- Returns a hinged tape guide to its roller after the thumb lets go.
- Datum: the hinge pin's axis; x to the back, y up.
- Pin: 5 mm across. Free length along it, between the guide's two ears: 11.2 mm.
- Fixed support: a flat upright face 7 mm behind the axis.
- Moving support: the edge of the guide's neck, at (-6.9, -7.8) when closed. It turns 35 degrees about the pin as the guide opens.
- Thumb force acts 16.8 mm from the axis. It should be at least 2.5 N, so that the tape is held, and at most 8 N fully open.
- Opened at every roll change, in dust and some damp.
- One per tool, 100,000 a year.

The thumb limits translate to 42 N mm at least when closed and 134 N mm at most when open. A torsion spring round the pin fits the short space and needs no anchor, only a leg on each support.

I use 1 mm stainless 301 spring wire, with a mean coil diameter of 7.2 mm when fitted. About 8.4 turns at 1.1 mm pitch take 10.2 mm of the 11.2 available. The rate is about 47 N mm per radian. A preload of 65 degrees gives 54 N mm closed, and 35 degrees more gives 83 N mm open, so the thumb feels 3.2 to 4.9 N.

Opening winds the coils tighter, the direction that suits a torsion spring. The bore shrinks from 6.2 to about 6.1 mm and stays clear of the pin. Bending stress when open is 32 x 83 / (π x 1³) = 845 MPa, moderate for hard-drawn spring wire. The legs are 9 mm on the fixed face and 13 mm on the guide, where about 3.5 mm reaches past the neck's edge.

In its fitted place, the fixed leg touches its face with the wire's edge, at 7 mm, so the centre of its free end lies 6.53 mm behind the axis. Turned 2.5 degrees further toward the face, that centre would lie at 6.84 mm and the edge would run 0.3 mm into the face. The 65 degrees of preload are counted from the place where the leg touches.

The part in FreeCAD (millimetres):

```python
"""Guide spring."""

from math import acos, atan2, cos, degrees, hypot, radians, sin

import FreeCAD as App
import Part
from FreeCAD import Vector

SLOT_BACK = 7
GUIDE_DROP = 10.3
GUIDE_ANGLE = -48
NECK_BACK = 1.2
WIRE, COIL_R, COIL_PITCH = 1, 3.6, 1.1
COILS = 9
GUIDE_LEG = 13
HANDLE_LEG = 9


def polar(r, angle):
    return Vector(r * cos(radians(angle)), r * sin(radians(angle)), 0)


def spring_path():
    """Leg on the slot's back, coils, leg on the edge of the guide's neck. Opening the guide winds it tighter."""
    # Each leg touches its support with the wire's edge, half a wire outside the coil's mean radius
    enters = degrees(atan2(HANDLE_LEG, COIL_R + WIRE / 2) - acos(SLOT_BACK / hypot(HANDLE_LEG, COIL_R + WIRE / 2)))
    leaves = GUIDE_ANGLE + degrees(atan2(-GUIDE_DROP, NECK_BACK) - acos((COIL_R + WIRE / 2) / hypot(GUIDE_DROP, NECK_BACK)))
    turns = COILS - 1 + (leaves - enters) % 360 / 360
    height = turns * COIL_PITCH
    helix = Part.makeHelix(COIL_PITCH, height, COIL_R)
    helix.Placement = App.Placement(Vector(0, 0, -height / 2), App.Rotation(Vector(0, 0, 1), enters))
    coil = helix.Edges[0]
    start, end = coil.Vertexes[0].Point, coil.Vertexes[-1].Point
    handle_leg = Part.makeLine(start - polar(HANDLE_LEG, enters + 90), start)
    guide_leg = Part.makeLine(end, end + polar(GUIDE_LEG, leaves + 90))
    return handle_leg, coil, guide_leg


edges = spring_path()
path = Part.Wire(list(edges))
leg = edges[0]
profile = Part.Wire(Part.makeCircle(WIRE / 2, leg.Vertexes[0].Point, leg.tangentAt(leg.FirstParameter)))
spring = path.makePipeShell([profile], True, True)

result = spring
Part.show(result)
```
